Wet concrete and slime are what this tyre must grip, on a wheel of a 9.8 kg crawler that runs in pipes from 300 mm bore and on flat floors. The axle stands 75 mm above a flat floor. Measured outwards from the rim's inner face, which is 73 from the crawler's middle plane, the rim has a flange of 57 radius from 0 to 3, a seat of 46 radius from 3 to 30, and a lip of 48.5 radius from 30 to 33. One tyre may carry 120 N and pull with up to 8 N m. It works from -10 to 50 °C and must be replaceable in a small workshop. Yearly need: 1,200.

Grip on a wet wall asks for soft rubber and edges that press through slime. Natural rubber stays flexible at -10 °C, and a two-part compression mould is cheap enough for 1,200 a year.

Thirty lugs stand 4 mm high. Each is about 9 mm long at the tread, with gaps of about 6 mm at its foot to let the slime out.

The tread is flat at 75 radius for its first 8.5 mm, which carries the crawler on a floor. From there an arc of 36 mm radius falls to 59 at the outer face. In a 300 mm pipe the wall meets the tyre on that arc, about 25 from the rim's inner face, so it bears on the shoulder and not on a sharp corner.

The bore follows the rim's seat between flange and lip. To fit, it stretches from 46 to 48.5 radius, about 5 %, and is then bonded. The tall flange backs the rubber against side thrust.

The part in build123d (millimetres):

```python
"""Tyre. Z is the wheel's axis and points outwards from the crawler's middle plane, so the rim's inner face lies at z = 73."""

from build123d import *

TYRE_R = 75
LUG_H = 4
LUGS = 30
LUG_ANGLE = 6.8
TYRE_Y, CROWN_Y, SHOULDER_R, TREAD_ARC = (73.5, 105), 82, 59, 36
RIM_Y = (73, 106)
RIM_LIP = 3
RIM_SEAT_R = 46
RIM_LIP_R = 48.5
RIM_FLANGE_R = 57


def tyre_section(drop):
    """The tyre's section, drop below the tops of the lugs. Its shoulder is rounded off to lie on the wall of a pipe."""
    (inner, outer), crown = TYRE_Y, TYRE_R - drop
    with BuildSketch(Plane.XZ) as section:
        with BuildLine():
            Polyline((SHOULDER_R - drop, outer), (RIM_LIP_R, outer), (RIM_LIP_R, RIM_Y[1] - RIM_LIP), (RIM_SEAT_R, RIM_Y[1] - RIM_LIP), (RIM_SEAT_R, RIM_Y[0] + RIM_LIP),
                     (RIM_FLANGE_R, RIM_Y[0] + RIM_LIP), (RIM_FLANGE_R, inner), (crown, inner), (crown, CROWN_Y))
            RadiusArc((crown, CROWN_Y), (SHOULDER_R - drop, outer), -TREAD_ARC)
        make_face()
    return section.sketch


lug = Solid.revolve(tyre_section(0).face(), LUG_ANGLE, Axis.Z).rotate(Axis.Z, -LUG_ANGLE / 2)
with BuildPart() as tyre:
    revolve(tyre_section(LUG_H), axis=Axis.Z)
    with PolarLocations(0, LUGS, 180 / LUGS):
        add(lug)

result = tyre.part
```
